- Drives a hollow shaft in a robot's forearm from a motor 85 mm to the side.
- Datum: rear face of the shaft's rear bearing, whose inner ring is about 33.8 across there. The pulley holds that ring and must not touch the outer one.
- Shaft end: hexagon 26.9 across flats, from 0 to 19, with a bore of 24.
- Belt: HTD 5M, 12 wide, from 17 to 29. The ratio calls for 30 teeth. The motor's pulley guides the belt's rear edge.
- A second shaft comes out through the middle in a 6804 bearing, 20 × 32 × 7, from 20 to 27. The pulley must house it.
- The next pulley's flange starts at 32.
- Peak 7.5 Nm at up to 4,400 rpm; the drive reverses constantly.
- 1,500 a year.

Thirty teeth of 5 mm give an outside of 46.6. At 7.5 Nm the belt pulls with 7.5/0.0239 = 314 N, light enough for 7075-T6. I turn the blank, mill the grooves and broach the hexagon.

The toothed rim runs from 16 to 30, 2 mm short of the next pulley. One flange of 52 guards the belt's front edge; the motor's pulley guards the other.

The hexagon is 27 across, so it slides onto the shaft with 0.1 of play. Under a reversing drive that would knock, so an M5 set screw in the hub, 9 from the datum, takes it up.

The front nose is 34, chamfered to 33 at its face, and bears on the inner ring only. At the rear a seat of 31.98 holds the 6804 between a shoulder at 20 and a snap ring at 27. Between that seat and the belt grooves 5 mm of wall remains.

CAD program (build123d, mm):

```python
"""Roll pulley. The brief's datum, the bearing's rear face, is at z = 93 here; z rises to the rear."""

import math
from dataclasses import dataclass
from build123d import *

def polar(radius, angle):
    return radius * math.cos(math.radians(angle)), radius * math.sin(math.radians(angle))


def circle_of(count, pitch_circle, first=0.0):
    return [polar(pitch_circle / 2, first + k * 360 / count) for k in range(count)]


def facing(origin, way):
    """A place whose z axis points along way."""
    return Location(Plane(origin, z_dir=way))


def up(z):
    return Pos(0, 0, z)


def steps(start, *runs):
    """The (radius, z) line of a stepped round from z = start; each run is (diameter, z where it ends)."""
    starts = [start, *(z for _, z in runs)]
    return [point for z0, (d, z1) in zip(starts, runs) for point in ((d / 2, z0), (d / 2, z1))]


COARSE = {3: 0.5, 4: 0.7, 5: 0.8, 6: 1, 8: 1.25, 10: 1.5, 12: 1.75, 16: 2}
DRILL_POINT = math.tan(math.radians(20))  # rise of a 140 degree point


@dataclass(frozen=True)
class Holes:
    """Like holes in the face that at stands on, going in along its -z; pitch makes them tapped."""
    at: Location
    spots: list
    d: float
    depth: float
    pitch: float = 0
    through: bool = False
    sink: tuple = ()  # counterbore: diameter, depth
    lift: float = 0.1  # how far a sloping face may stand above the mouth
    cone: float = 0  # fall of a drilled counterbore's floor

    @property
    def places(self):
        return [self.at * Pos(*spot) for spot in self.spots]

    @property
    def drill(self):
        return round(self.d - self.pitch + 0.001, 1)

    @property
    def drilled_depth(self):
        return self.depth + 3 * self.pitch * (not self.through)

    @property
    def outline(self):
        wide, deep = self.sink or (self.d, 0)
        line = [(wide / 2, self.lift), (wide / 2, -deep), (self.d / 2, -deep - self.cone * (wide - self.d) / 2), (self.d / 2, -self.depth)]
        if self.through:
            return [(0, self.lift), *line, (0, -self.depth)]
        core = self.drill / 2
        return [(0, self.lift), *line, (core, -self.depth), (core, -self.drilled_depth), (0, -self.drilled_depth - core * DRILL_POINT)]

    @property
    def seats(self):
        """Where the heads of the screws bear."""
        return [place * up(-self.sink[1] if self.sink else 0) for place in self.places]


def tapped(at, spots, size, depth, pitch=None, **more):
    return Holes(at, spots, size, depth, pitch or COARSE[size], **more)


@dataclass(frozen=True)
class Round:
    """A turned shape: outside and inside lines of (radius, z), both rising in z. Square outer corners are chamfered by edge."""
    outside: list
    inside: list = ()
    edge: float = 0.5
    grooves: tuple = ()  # outside: (diameter, from, to)
    bore_grooves: tuple = ()

    @property
    def outline(self):
        low, high = self.outside[0][1], self.outside[-1][1]
        inside = list(self.inside) or [(0, low), (0, high)]
        inside = [(0, low)] * (inside[0][1] > low) + inside
        loop, line = [*self.outside, *inside[::-1]], []
        for a, b, c in zip(loop[-1:] + loop, loop, loop[1:] + loop[:1]):
            before, after = math.dist(a, b), math.dist(b, c)
            turn = ((b[0] - a[0]) * (c[1] - b[1]) - (b[1] - a[1]) * (c[0] - b[0])) / before / after
            if turn > 0.95 and b[0] > 0 and min(before, after) > 2.1 * self.edge > 0:
                line += [tuple(v + (w - v) * self.edge / run for v, w in zip(b, far)) for far, run in ((a, before), (c, after))]
            else:
                line.append(b)
        return line


TIGHT = 0.01  # comes off the seat of a pressed outer ring, and goes on that of an inner ring


def set_screw_hole(z, bore, outside, size):
    """On the hexagon's flat that faces -y."""
    return tapped(facing((0, -outside / 2, z), (0, -1, 0)), [(0, 0)], size, (outside - bore) / 2 + 1.5, through=True)


BELT_PITCH = 5
BELT_LINE = 0.57
GROOVE_DEEP, GROOVE_ROOT, GROOVE_TIP, GROOVE_FLARE = 2.2, 1.6, 0.5, 7  # the HTD 5M groove: depth, two radii, degrees on each flank
ROLL_TEETH = 30
ROLL_HEX = 27
HEX_PLAY = 0.1  # comes off the shaft's hexagon; the set screw takes it up


def pulley_d(teeth):
    return round(teeth * BELT_PITCH / math.pi - 2 * BELT_LINE, 1)


BEND_BEARING, BEND_SNAP = 113, 120  # its outer ring lies between the roll pulley's shoulder and a snap ring
SNAP_RING = (29.4, 32.8, 1.2)
ROLL_PULLEY = Round(steps(93, (34, 97), (42, 107), (52, 109), (pulley_d(ROLL_TEETH), 123)), steps(93, (ROLL_HEX, BEND_BEARING), (32 - 2 * TIGHT, 123)),
                    bore_grooves=((SNAP_RING[1], BEND_SNAP, BEND_SNAP + SNAP_RING[2] + 0.1),))
ROLL_PULLEY_SET = set_screw_hole(102, ROLL_HEX - HEX_PLAY, 42, 5)


def flat(points, at=Location()):
    """A face through points, looking along at's z; a third number rounds that corner."""
    points = [p for p, q in zip(points, points[1:] + points[:1]) if math.dist(p[:2], q[:2]) > 1e-6]
    if sum(p[0] * q[1] - p[1] * q[0] for p, q in zip(points, points[1:] + points[:1])) < 0:
        points = points[::-1]
    face = Face(Wire.make_polygon([p[:2] for p in points]))
    for x, y, radius in (p for p in points if len(p) == 3):
        face = face.fillet_2d(radius, [face.vertices().sort_by_distance((x, y, 0))[0]])
    return at * face


def curved(path, at=Location()):
    """A face whose edge runs anticlockwise: (x, y) is a line to there, (x, y, x, y) an arc through the first to the second."""
    ends = [p[-2:] for p in path]
    edges = [Edge.make_three_point_arc(a, p[:2], p[2:]) if len(p) == 4 else Edge.make_line(a, p)
             for a, p in zip(ends, [*path[1:], path[0]]) if math.dist(a, p[-2:]) > 1e-6]
    return at * Face(Wire(edges))


def hexagon(flats, at=Location()):
    return flat(circle_of(6, flats / math.cos(math.radians(30))), at)


def spun(line, at=Location()):
    """The (radius, z) sketch and the axis of a revolve."""
    return flat(list(line), at * Location(Plane.XZ)), Axis.Z.located(at)


def bore(d, top, floor, at):
    return spun([(0, floor), *steps(floor, (d, top)), (0, top)], at)


def drill(*sets):
    for holes in sets:
        with Locations(*holes.places):
            add(Solid.revolve(spun(holes.outline)[0], 360, Axis.Z), mode=Mode.SUBTRACT)


def turn(shape, at=Location()):
    revolve(*spun(shape.outline, at))
    for d, z0, z1 in shape.grooves:
        revolve(*spun([*steps(z0, (d, z1)), (d, z1), (d, z0)], at), mode=Mode.SUBTRACT)
    for d, z0, z1 in shape.bore_grooves:
        revolve(*bore(d, z1, z0, at), mode=Mode.SUBTRACT)


def broach_hexagon(flats, mouth, floor):
    extrude(hexagon(flats, up(mouth)), floor - mouth, mode=Mode.SUBTRACT)


def groove_flank(teeth):
    """One side of the groove on +x: the root's centre, both ends of the straight flank, the tip's centre, and where the tip meets the outside."""
    outside, along, across = pulley_d(teeth) / 2, Vector(polar(1, GROOVE_FLARE)), Vector(polar(1, GROOVE_FLARE + 90))
    root = Vector(outside - GROOVE_DEEP + GROOVE_ROOT, 0)
    beside = root + across * (GROOVE_ROOT + GROOVE_TIP)
    tip = beside + along * (math.sqrt((outside - GROOVE_TIP) ** 2 - beside.dot(across) ** 2) - beside.dot(along))
    return root, root + across * GROOVE_ROOT, tip - across * GROOVE_TIP, tip, tip.normalized() * outside


def mill_belt_grooves(teeth, end, flange):
    root, foot, top, tip, land = groove_flank(teeth)
    crest = tip + (top + land - tip * 2).normalized() * GROOVE_TIP
    a, b, c, d, e = ((p.X, p.Y) for p in (land * 1.1, land, crest, top, foot))
    f, g, h, i, j = ((x, -y) for x, y in (e, d, c, b, a))
    groove = curved([a, b, (*c, *d), e, (root.X - GROOVE_ROOT, 0, *f), g, (*h, *i), j], up(end))
    extrude([Rot(0, 0, k * 360 / teeth) * groove for k in range(teeth)], flange - end, mode=Mode.SUBTRACT)


def hexagon_pulley(shape, teeth, flats, *holes):
    (_, flange), (_, end) = shape.outside[-2:]
    with BuildPart() as part:
        turn(shape)
        mill_belt_grooves(teeth, end, flange)
        broach_hexagon(flats, shape.outside[0][1], end)
        drill(*holes)
    return part.part


result = hexagon_pulley(ROLL_PULLEY, ROLL_TEETH, ROLL_HEX, ROLL_PULLEY_SET)
```
